A double-row bearing on a gearhead's output shaft has a split inner ring, and this nut presses it shut. Take z = 0 at the bearing's front face, plus away from the bearing.

The shaft's thread is M30 × 1, from z −0.5 to 5. The inner ring's face reaches from 30 to about 42 mm diameter; the nut must not touch anything outside it. A fixed housing surrounds the nut with a 54 mm bore, and at z 4.5 a fixed shoulder begins, with a 38 mm hole. The nut turns with the shaft at up to 73 rpm and may not rub there.

It has to clamp with about 5 kN and is tightened on the bench, before the shaft enters the housing. It runs in grease. Quantity: 800 a year.

The nut needs a true clamping face and a grip for a spanner. C45 hexagon bar gives the grip for nothing: 36 mm across flats, with the corners turned to 40 mm, inside the inner ring's 42 mm. Face and thread are cut in one chucking, so the nut presses squarely. It is then blackened.

Tightened to 32 N m, it clamps with about 32 / (0.18 × 0.03) = 5.9 kN. At 4.5 mm thick it has four and a half turns of thread. Nothing in its shape locks it, so it goes on with threadlocker, on threads cleaned of grease.

That thickness brings the front face level with the fixed shoulder. A 2 mm bevel takes the face down to 36 mm, so it lies within the 38 mm hole, 0.7 mm clear. Without the bevel the 40 mm corners would rub.

CAD program (build123d, mm):

```python
"""Lock nut."""

import math
from build123d import *

BREAK = 0.3  # broken edges
OUT_BEARING_D = 30
NUT_FLATS, NUT_T, NUT_BEVEL = 36, 4.5, 2
HUB_D = 40
NUT_OUTSIDE = [(HUB_D, NUT_T, NUT_BEVEL), (HUB_D, 0, BREAK)]
NUT_BORE = [(OUT_BEARING_D, NUT_T), (OUT_BEARING_D, 0)]


def with_edges(corners):
    """A contour with its square corners chamfered or rounded: each point as radius + z j, with the centre of the arc that reaches it."""
    points, path = [complex(d / 2, z) for d, z, *_ in corners], []
    for k, (here, (_, _, *edge)) in enumerate(zip(points, corners)):
        if edge:
            back, on = (edge[0] * (p - here) / abs(p - here) for p in (points[k - 1], points[(k + 1) % len(points)]))
            path += [(here + back, None), (here + on, here + back + on if "round" in edge else None)]
        else:
            path.append((here, None))
    return path


def half_section(outside, bore):
    """The sketch between an outside and a bore contour."""
    path = with_edges([*outside, *reversed(bore)])
    with BuildSketch(Plane.XZ) as section:
        with BuildLine():
            for (start, _), (end, centre) in zip(path, path[1:] + path[:1]):
                if centre is None:
                    Line((start.real, start.imag), (end.real, end.imag))
                else:
                    middle = centre + (start + end - 2 * centre) / math.sqrt(2)
                    ThreePointArc(*[(p.real, p.imag) for p in (start, middle, end)])
        make_face()
    return section.sketch


with BuildPart() as nut:
    revolve(half_section(NUT_OUTSIDE, NUT_BORE), Axis.Z)
    with BuildSketch():
        RegularPolygon(NUT_FLATS / 2, 6, major_radius=False)
    extrude(amount=NUT_T, mode=Mode.INTERSECT)

result = nut.part
```
